Design the rod that tells a boiler's controls whether water still covers the heating elements. Heights are from the top of the tank's cover.

- The tip must be at −113 mm.
- It hangs in a plastic head. A washer in a socket 9.1 mm in diameter gives it a seat at +7.2, facing down. Above the seat come the 0.8 mm washer, a 7 mm web with a 4.1 mm hole, and 7.3 mm of washers, tab and M4 lock nut.
- Silicone tube, 5 mm bore and 9 mm outside when free, must cover it from the seat to 15 mm above the tip and seal in the socket.
- The lock nut is tightened from above with the tube already on.
- Boiling, scaling mains water; a small alternating current.
- 600 a year.

The rod carries current in hot, mineral-rich water, so I choose stainless 316. It is sawn and turned from bar.

A 6 mm rod stretches the 5 mm tube tight. The tube then measures about 9.6 mm outside, with a 1.8 mm wall. The socket leaves (9.1 − 6) / 2 = 1.55 mm, so the tube is squeezed by 14% and seals without a further part.

From seat to tip the rod is 120.2 mm long. Above the seat it steps down to a 4 mm stem, and the step is the shoulder that bears on the washer. The stack on the stem is 0.8 + 7 + 7.3 = 15.1 mm, so an 18 mm stem lets the nut's locking ring engage fully. Its end has a 0.5 mm chamfer to start the nut.

Something must stop the rod turning, and only the last 15 mm are bare. Two flats, 5 mm across and 8 mm long, are milled at the tip to take a spanner.

The part in CadQuery (millimetres):

```python
"""Low probe.

z runs up from the shoulder, which lies 7.2 mm above the top of the cover.
COVER_Z and PROBE_TIPS are heights above the underside of the tank's feet.
"""

import cadquery as cq

COVER_Z = 238
COLLAR_H = 22
HEAD_L = 20
PROBE_D = 6
PROBE_STEM = 18
PROBE_FLATS = (5, 8)
PROBE_TIPS = {"low": 125, "middle": 145, "high": 160}
SOCKET_L = 6
WASHER_T = 0.8
HEAD_Z = COVER_Z + COLLAR_H - HEAD_L
PROBE_Z = HEAD_Z + SOCKET_L - WASHER_T

level = "low"

tip = PROBE_TIPS[level] - PROBE_Z
flat_y = (PROBE_FLATS[0] + PROBE_D) / 2

probe = (
    cq.Workplane("XY", origin=(0, 0, tip))
    .circle(PROBE_D / 2)
    .extrude(-tip)
    .faces(">Z")
    .workplane()
    .circle(4 / 2)
    .extrude(PROBE_STEM)
    .faces(">Z")
    .edges()
    .chamfer(0.5)
)

# flats for a spanner
flats = (
    cq.Workplane("XY", origin=(0, 0, tip))
    .pushPoints([(0, -flat_y), (0, flat_y)])
    .rect(PROBE_D, PROBE_D)
    .extrude(PROBE_FLATS[1])
)

result = probe.cut(flats)
```
